Housing for a throwaway air valve on a solvent bottle cap, 20,000 a year. Air flows down through it at 400 ml/min; vapour at up to 0.3 bar pushes back.

Datum: the cap's top face. The port below has a 45° countersink from 7 to 6.5, a 6.5 counterbore to 2 deep, 1/4-28 UNF to 9.6, and a 20° a side seat from 4.6 at 11 deep. Two 3.2 tubes rise 12.4 from its axis, through fittings 19.1 long that lift 11.5 to come out.

Inside go:
- a rubber valve: hub 7.4 x 2, skirt 12.4 x 0.9 level with the hub's underside, beak 5.6 across reaching 5.2 below it. The skirt must rest bent up by 0.4;
- a support disc 16.1 x 1.4, pressing the hub from 0.3 below its own underside;
- a polypropylene lid, 16.7 across above a 16.3 pilot, joined gas-tight.

A 10 N side knock comes 42 up.

Polypropylene suits the vapour and lets the lid be welded in. The body is moulded, with two slides for the thread.

The chamber is 20 across, which leaves each tube 0.8. Its underside starts 18.7 up, so the fittings lift out beneath it.

The knock puts about 0.44 N m on the first thread root. Alone, a 5.24 root with a 2.15 bore would see 32 MPa, about yield. So a 6.4 shank fills the counterbore, and a conical foot lands in the countersink a quarter turn after the nose seats. Both share the moment.

Inside, a ledge carries the support. A ring seat, 10.4 to 12.4 across, stands 0.4 above the hub's underside and so preloads the skirt. Four ribs centre the beak but stay 0.3 below the hub, so the skirt bears evenly.

The socket is 16.4, giving the lid 0.3 of interference to melt. Six grip panels, sunk 0.7, end below the weld.

The model, in build123d:

```python
"""Valve body."""

from math import radians, tan
from build123d import *

DRAFT = 0.7  # degrees
LEAN = tan(radians(DRAFT))
UNF_D = 6.35
UNF_PITCH = 0.907
PORT_DEPTH = 11
SEAT_MOUTH, SEAT_ANGLE = 4.6, 20  # cone in the port's floor
GUIDE_D, GUIDE_DEPTH = 6.5, 2  # counterbore for the valve's plain shank
SCREW_DEPTH, ROOT_D, TIP_D, NOSE_ANGLE = 7.2, 5.3, 4.3, 13
NOSE_BITE = 0.04  # a side, as seated; a further half turn closes a fitting's bore onto the tube; the rest takes up scatter and creep
FITTING_TIGHT, VALVE_TIGHT = -360, -90  # degrees from seated to the stop
TIP_DEPTH = PORT_DEPTH + ((SEAT_MOUTH - TIP_D) / 2 + NOSE_BITE) / tan(radians(SEAT_ANGLE))
NOSE_DEPTH = PORT_DEPTH + UNF_PITCH * FITTING_TIGHT / 360
PILOT_DEPTH = SCREW_DEPTH + 0.6
STEM_FOOT_D, STEM_D, STEM_BLEND = 7, 8, 2
STEM_Z = -UNF_PITCH * VALVE_TIGHT / 360  # tightened, the stem's foot sits in the port's countersink
SHANK_D = GUIDE_D - 0.1
CUP_D, CONE_Z, CUP_Z, RIM_Z, RIM_CHAMFER = 20, 18.7, 22.2, 32.2, 0.9
GRIP_DEPTH, GRIP_LONG, GRIP_SHORT = 0.7, (28.7, 22), (24.9, 26)  # panels: top, half angle
MOUTH_D, MOUTH_H = 17.5, 0.6
SOCKET_D, LEDGE_Z, LEDGE_D, FLOOR_T = 16.4, 28.3, 15, 1.7
AIR_BORE, THROAT_D = 2.1, 4.8
SEAT_Z, SEAT_D, SEAT_WALL = 26.4, 12.4, 1
PRELOAD = 0.4
BEAK_D = 5.6
HUB_Z = SEAT_Z - PRELOAD  # underside of the rubber valve's hub; the seat bends the skirt up from here


def turned(outline):
    """Revolves an outline of (radius, height) points about Z; a third number rounds that corner."""
    with BuildPart(mode=Mode.PRIVATE) as body:
        with BuildSketch(Plane.XZ) as section:
            Polygon(*[p[:2] for p in outline], align=None)
            for r, z, radius in (p for p in outline if len(p) == 3):
                fillet(section.vertices().sort_by_distance((r, z))[0], radius)
        revolve(axis=Axis.Z)
    return body.part


def screw_end():
    """Outline of the sealing nose, its shoulder and the start of the 1/4-28 thread, from the tip up."""
    root = TIP_D / 2 + (TIP_DEPTH - NOSE_DEPTH) * tan(radians(NOSE_ANGLE))
    return [(TIP_D / 2, -TIP_DEPTH), (root, -NOSE_DEPTH), (ROOT_D / 2 - (NOSE_DEPTH - PILOT_DEPTH) * LEAN, -NOSE_DEPTH),
            (ROOT_D / 2, -PILOT_DEPTH), (UNF_D / 2, -SCREW_DEPTH)]


def floor_z(r):
    """Height of the valve chamber's conical floor."""
    return CONE_Z + FLOOR_T + (2 * r - STEM_D) * (CUP_Z - CONE_Z) / (CUP_D - STEM_D)


r, socket, ledge, seat_r, well_z = CUP_D / 2, SOCKET_D / 2, LEDGE_D / 2, SEAT_D / 2, CONE_Z + FLOOR_T
# The plain shank and the conical foot bear in the port's mouth, and take side loads off the thread's root
shank = [(UNF_D / 2, STEM_Z - GUIDE_DEPTH), (SHANK_D / 2, STEM_Z - GUIDE_DEPTH + 0.2), (SHANK_D / 2, STEM_Z - (STEM_FOOT_D - SHANK_D) / 2)]
outside = [(STEM_FOOT_D / 2, STEM_Z), (STEM_D / 2, CONE_Z, STEM_BLEND), (r - 0.1, CUP_Z),
           (r, RIM_Z - RIM_CHAMFER), (r - RIM_CHAMFER, RIM_Z), (MOUTH_D / 2, RIM_Z), (MOUTH_D / 2, RIM_Z - MOUTH_H)]
# Socket for the lid, ledge for the support, ring seat for the skirt, well for the beak and air bore
inside = [(socket + 0.1, RIM_Z - MOUTH_H), (socket + 0.03, RIM_Z - MOUTH_H - 0.1), (socket - 0.02, LEDGE_Z), (ledge, LEDGE_Z),
          (ledge - 0.1, floor_z(ledge), 0.3), (seat_r + 0.1, floor_z(seat_r), 0.3), (seat_r, SEAT_Z), (seat_r - SEAT_WALL, SEAT_Z, 0.1),
          (seat_r - SEAT_WALL - 0.1, well_z, 0.4), (THROAT_D / 2, well_z, 0.4),
          (THROAT_D / 2 - 0.6, 3), (AIR_BORE / 2, 0), (AIR_BORE / 2 + TIP_DEPTH * LEAN, -TIP_DEPTH)]
with BuildPart() as body:
    add(turned(screw_end() + shank + outside + inside))
    # Six sunk grip panels with sloping tops, short at front and back
    for a in range(30, 360, 60):
        z, half = GRIP_SHORT if a % 180 == 90 else GRIP_LONG
        with BuildPart(mode=Mode.SUBTRACT):
            with BuildSketch(Plane.XY.offset(CONE_Z)):
                Polygon((0, 0), *[Vector(CUP_D, 0).rotate(Axis.Z, a + side) for side in (-half, half)], align=None)
            extrude(amount=RIM_Z - CONE_Z, taper=DRAFT)
            add(turned([(r - GRIP_DEPTH - (z - CONE_Z) * LEAN, CONE_Z), (r + 1, CONE_Z), (r + 1, z + 1), (r - GRIP_DEPTH, z - GRIP_DEPTH)]), mode=Mode.INTERSECT)
    # Four ribs centre the duckbill and catch it under suction; at rest they stand clear, so the skirt bears evenly
    for a in range(45, 360, 90):
        inner, outer, top = BEAK_D / 2 + 0.15, seat_r - SEAT_WALL / 2, HUB_Z - 0.3
        with BuildSketch(Plane.XY.offset(top).rotated((0, 0, a))):
            with Locations(((inner + outer) / 2, 0)):
                Rectangle(outer - inner, SEAT_WALL)
        extrude(amount=well_z - top, taper=-DRAFT)

result = body.part
```
